This sheet builds the stator of a two-phase stepper motor, and its edge is the motor's outer wall. A stack is 62.5 mm long: 124 of these and one closing sheet, so 2.48 million a year.

From the shaft's axis:
- The rotor is 36.9 mm across with 50 teeth, each 2.5 degrees wide. It runs in a bore finished to 37 mm after stacking.
- Eight poles, each wound with 23 turns of 0.8 mm wire over 0.3 mm of insulation.
- Four M3 tie screws pass through at (26.5, 16.9) and each quarter turn.
- The outside stays within 60 mm square and lets four M4 screw heads, 7 mm across, pass on a 47.14 mm square.

Field frequency is 833 Hz at working speed. The sheets must hold together as a stack before winding, and thickness errors across each sheet must not add up to a leaning stack.

Millions of identical sheets with fine teeth mean a progressive die. A 62.5 mm stack of 125 makes each 0.5 mm thick, and I choose M400-50A; thinner sheet would lose less at 833 Hz but needs more strokes for the same stack.

Each pole carries six teeth of 2.5 degrees. Their pitch is 7 degrees against the rotor's 7.2, so they don't all line up at once and the motor cogs less. Six teeth add up to 4.8 mm, so a 6 mm neck carries their flux. The slots' floors lie 26.5 mm from the axis, leaving 3.5 mm of yoke along the motor's flat sides and 2.5 mm between slot and screw hole.

The corners are recessed to clear the M4 heads by just under 0.4 mm. Four half-sheared pegs, 2 mm across and 0.25 high, lock each sheet into the next. Every sheet is laid a quarter turn on from the last, so that strip errors cancel, and a small notch in one recess shows that it was done.

CAD program (CadQuery, mm):

```python
"""Stator lamination."""

from math import atan2, cos, dist, hypot, pi, radians, sin
import cadquery as cq

FRAME = 60
BAND = 40  # width of a side between two corner recesses
BAND_R = 2.5
RECESS_R = 3.8
RECESS_SET = 0.5  # the recess is sunk this far, to clear the head of an M4 cap screw
SHEET = 0.5
INDEX_R, INDEX_DEPTH = 0.6, 0.3  # notch in one recess of each sheet; every sheet lies a quarter turn on from the last
TIE = (26.5, 16.9)
TIE_HOLE = 3.4
POLES = 8
BORE = 37  # as finished in the stack; the die punches it 0.1 smaller, to leave stock for that
YOKE = 26.5  # axis to the slots' floors
NECK = 6
NECK_FOOT = 21  # axis to where the neck widens into the shoe
SHOE_TIP = 1.7
SLOT_R = 0.8
POLE_TEETH = 6
POLE_PITCH = 7  # degrees
POLE_TOOTH = 2.5  # degrees
TOOTH_DEPTH = 1
GAP_FLOOR = 0.6  # width of a tooth gap at its floor
PEG_D = 2  # half-sheared pegs lock each sheet into the next
PEG_H = 0.25


def polar(radius, angle):
    return radius * cos(radians(angle)), radius * sin(radians(angle))


def turned(point, angle):
    c, s = polar(1, angle)
    return point[0] * c - point[1] * s, point[0] * s + point[1] * c


TIE_POINTS = [turned(TIE, 90 * k) for k in range(4)]
STATOR_HOLES = TIE_POINTS + [(x, -y) for x, y in TIE_POINTS]
STATOR_PEGS = [polar(YOKE, 90 * k) for k in range(4)]
POLE_ANGLE = 360 / POLES
SHOE_ANGLE = ((POLE_TEETH - 1) * POLE_PITCH + POLE_TOOTH) / 2
RECESS = [(FRAME / 2, BAND / 2), (BAND / 2 - RECESS_SET, BAND / 2 - RECESS_SET), (BAND / 2, FRAME / 2)]
RECESS_SPREAD = pi / 4 - atan2(RECESS_SET, FRAME / 2 - RECESS[1][0])
RECESS_FLOOR = dist((0, 0), RECESS[1]) + RECESS_R / sin(RECESS_SPREAD) - RECESS_R
INDEX_POINT = polar(RECESS_FLOOR + INDEX_R - INDEX_DEPTH, 45)


def body():
    """The blank sheet: a square with four corner recesses."""

    def reach(edge):
        return max(abs(edge.Center().x), abs(edge.Center().y))

    return (
        cq.Workplane("XY")
        .polyline([turned(p, 90 * k) for k in range(4) for p in RECESS])
        .close()
        .extrude(SHEET)
        .edges("|Z")
        .filter(lambda e: reach(e) < BAND / 2)
        .fillet(RECESS_R)
        .edges("|Z")
        .filter(lambda e: reach(e) > FRAME / 2 - 0.01)
        .fillet(BAND_R)
    )


def slot_corners():
    """One winding slot, from the tip of the top pole's shoe round to the next pole's."""
    tip = polar(BORE / 2 + SHOE_TIP, 90 + SHOE_ANGLE)
    half = [tip, (-NECK / 2, NECK_FOOT), (-NECK / 2, YOKE)]
    apex = polar(YOKE / cos(pi / POLES), 90 + POLE_ANGLE / 2)
    return half + [apex] + [turned((-x, y), POLE_ANGLE) for x, y in half[::-1]]


def slot():
    mouth = [polar(BORE / 2 - 1, 90 + a) for a in (POLE_ANGLE - SHOE_ANGLE, SHOE_ANGLE)]
    return (
        cq.Workplane("XY")
        .polyline(slot_corners() + mouth)
        .close()
        .extrude(SHEET)
        .edges("|Z")
        .filter(lambda e: hypot(e.Center().x, e.Center().y) > NECK_FOOT)
        .fillet(SLOT_R)
    )


def tooth_gap(radius, span, depth):
    """A gap between two teeth, on +X: straight at the tips, tapering to its floor."""
    x, y = polar(radius, span / 2)
    side = [(x - depth / 2, y), (x + depth / 3, y), (radius + depth, GAP_FLOOR / 2)]
    corners = side + [(x, -y) for x, y in side[::-1]]
    return cq.Workplane("XY").polyline(corners).close().extrude(SHEET)


def around(tool, angles):
    """Copies of a tool, turned about the axis."""
    shape = tool.val()
    turns = [cq.Location((0, 0, 0), (0, 0, 1), a) for a in angles]
    return cq.Workplane("XY").pushPoints(turns).eachpoint(lambda loc: shape.moved(loc))


POLE_GAPS = [POLE_ANGLE * pole + POLE_PITCH * (k + 1 - POLE_TEETH / 2) for pole in range(POLES) for k in range(POLE_TEETH - 1)]

sheet = (
    body()
    .moveTo(0, 0)
    .circle(BORE / 2)
    .cutBlind(SHEET)
    .cut(around(slot(), [POLE_ANGLE * k for k in range(POLES)]))
    .cut(around(tooth_gap(BORE / 2, POLE_PITCH - POLE_TOOTH, TOOTH_DEPTH), POLE_GAPS))
    .pushPoints(STATOR_HOLES)
    .circle(TIE_HOLE / 2)
    .cutBlind(SHEET)
    .pushPoints([INDEX_POINT])
    .circle(INDEX_R)
    .cutBlind(SHEET)
    .pushPoints(STATOR_PEGS)
    .circle(PEG_D / 2)
    .cutBlind(PEG_H)
)
pegs = (
    cq.Workplane("XY")
    .workplane(offset=SHEET)
    .pushPoints(STATOR_PEGS)
    .circle(PEG_D / 2 + 0.005)
    .extrude(PEG_H)
)

result = sheet.union(pegs)
```
